Inside a robot's forearm, this hollow shaft carries 52 N m peak at up to 1,670 rpm from a gear wheel to a bevel gear. It runs inside a tube of 41 mm bore, and a 17 mm shaft runs inside it.

From its rear end face, in mm:
- 0 and 868: thrust bearings of the inner shaft bear on both ends.
- 4 to 38: wheel, bore 34, for a key 10 wide, fitted last from the rear.
- 42 to 54: needle bearing running on 35 diameter. The shaft enters it from the front.
- 826 to 840: ball bearing, bore 35, fitted from the front.
- 840 to 868: shim and bevel gear, bore 35, for a key 10 wide.

The inner shaft needs two needle bearings, 23 outside and 12 long: one 1 mm inside the front end, one about 280 from the rear. Greased and enclosed. 60 a year.

Clearance rules the section. A 36 mm body with a 22 mm bore leaves 2.5 mm to the tube outside and to the shaft inside. Stress is low: even under the rear key, where the wall is 1.7 mm and the tube encloses about 620 mm², it is 52,000 / (2 × 620 × 1.7) = 25 MPa, so drawn C45 tube is strong enough. Over 785 mm between bearings it would whirl near 8,000 rpm, far above its speed.

Seats are turned and ground. They step from 34 to 35 to 36 mm, so the rear end passes through the needle bearing and the wheel then meets a shoulder. A circlip holds the wheel. At the front the 36 mm body gives only a 0.5 mm shoulder, so a second circlip backs the ball bearing.

The needle bearing at 42 to 54 mm has no inner ring: its needles roll on the shaft itself, and drawn C45 is too soft for that and would soon wear. So the 35 mm band is induction-hardened from 40 to 56 mm, to 58 HRC, and ground afterwards, with 1 mm of hard depth left. The rear key's seat ends at 35 mm, so the thin wall under it stays soft and tough.

For the inner needle bearing the rear bore is opened to 23.25 mm, and its seat is reamed to 23 mm, ending 290 mm deep. That leaves little metal under the rear key: low keys sunk 3.7 mm keep 1.7 mm, while standard ones at 5 mm would leave 0.4.

The part in FreeCAD (millimetres):

```python
"""J5 shaft, along Z, front end up. Its rear end face is at z = -20, so the brief's distances are z + 20. The J6 shaft is the one inside it."""

import FreeCAD as App
import Part
from FreeCAD import Vector

FOREARM_REACH = 1280
LEAD_IN = 0.5
PRESS = 0.02
K10_LOW = (10, 6, 3.7)  # a parallel key: width, height, and its depth in the shaft


def steps(*rows, inside=False):
    """A turned contour of (diameter, from, to) rows, with a lead-in at both ends."""
    points = [(d / 2, z) for d, start, end in rows for z in (start, end)]
    (r0, z0), (r1, z1), c = points[0], points[-1], LEAD_IN if inside else -LEAD_IN
    return [(r0 + c, z0), (r0, z0 + LEAD_IN), *points[1:-1], (r1, z1 - LEAD_IN), (r1 + c, z1)]


def bored(*rows):
    return steps(*rows, inside=True)


def turn(outside, inside):
    points = [Vector(r, 0, z) for r, z in inside + outside[::-1]]
    face = Part.Face(Part.makePolygon(points + points[:1]))
    return face.revolve(Vector(0, 0, 0), Vector(0, 0, 1), 360)


def key_seat(d, z, key, length):
    width, high, sunk = key
    x, r = d / 2 - sunk, width / 2
    low, top = z - length / 2 + r, z + length / 2 - r
    slot = Part.Wire([
        Part.LineSegment(Vector(x, r, low), Vector(x, r, top)).toShape(),
        Part.Arc(Vector(x, r, top), Vector(x, 0, top + r), Vector(x, -r, top)).toShape(),
        Part.LineSegment(Vector(x, -r, top), Vector(x, -r, low)).toShape(),
        Part.Arc(Vector(x, -r, low), Vector(x, 0, low - r), Vector(x, r, low)).toShape(),
    ])
    return Part.Face(slot).extrude(Vector(high, 0, 0))


B35_WIDTH = 14
N17_D = 23
T17_WIDTH = 4
CIRCLIP_BORE, BEARING_CLIP_BORE = 32.3, 33  # DIN 471, for 34 and 35
CLIP_WIDTH = 1.6  # of the circlips' grooves
TRAIN_MODULE = 2
TRAIN_PINION, IDLER, TRAIN_WHEEL = 30, 33, 74  # teeth
MITRE_BACK, SMALL_MITRE_BACK = 72, 40  # from the apex, the back behind its shim


def centres(a, b):
    return TRAIN_MODULE * (a + b) / 2


J5_WHEEL_X = -218
J5_HUB = 16
J5_TAIL = J5_HUB + 4
CROSS_X = centres(TRAIN_PINION, IDLER) + centres(IDLER, TRAIN_WHEEL)
TUBE_END = SMALL_MITRE_BACK + T17_WIDTH  # from the bevels' apex to the tubes round the J6 shafts
J5_LENGTH = FOREARM_REACH + J5_WHEEL_X - CROSS_X - TUBE_END
J5_SEAT = J5_LENGTH + TUBE_END - MITRE_BACK - B35_WIDTH
TUBE_BORE, NEEDLE_DEPTH = 22, 13  # the inner shafts' needle bearings end so far inside their tubes
STEADY_DEPTH = 290  # a second one steadies the J6 shaft, which then whirls above 6000 rpm; the three shafts run 2.5 clear of each other

# Needles roll on the band of 35: it is induction-hardened from z = 20 to 36, to 58 HRC, and 1 deep after grinding
outside = steps(
    (34 - PRESS, -J5_TAIL, -J5_HUB - CLIP_WIDTH),
    (CIRCLIP_BORE, -J5_HUB - CLIP_WIDTH, -J5_HUB),
    (34 - PRESS, -J5_HUB, 18),
    (35, 18, 38),
    (36, 38, J5_SEAT - CLIP_WIDTH),
    (BEARING_CLIP_BORE, J5_SEAT - CLIP_WIDTH, J5_SEAT),
    (35 + PRESS, J5_SEAT, J5_LENGTH),
)
inside = bored(
    (TUBE_BORE, -J5_TAIL, J5_LENGTH - NEEDLE_DEPTH),
    (N17_D, J5_LENGTH - NEEDLE_DEPTH, J5_LENGTH),
)
shaft = turn(outside, inside)

shaft = shaft.cut(key_seat(34, 1, K10_LOW, 28))
shaft = shaft.cut(key_seat(35, J5_LENGTH - 18, K10_LOW, 14))

rear = Vector(0, 0, -J5_TAIL)
drilled = Part.makeCylinder((N17_D + 0.25) / 2, STEADY_DEPTH - NEEDLE_DEPTH, rear)
reamed = Part.makeCylinder(N17_D / 2, STEADY_DEPTH, rear)
shaft = shaft.cut(drilled).cut(reamed)

result = shaft.removeSplitter()
Part.show(result)
```
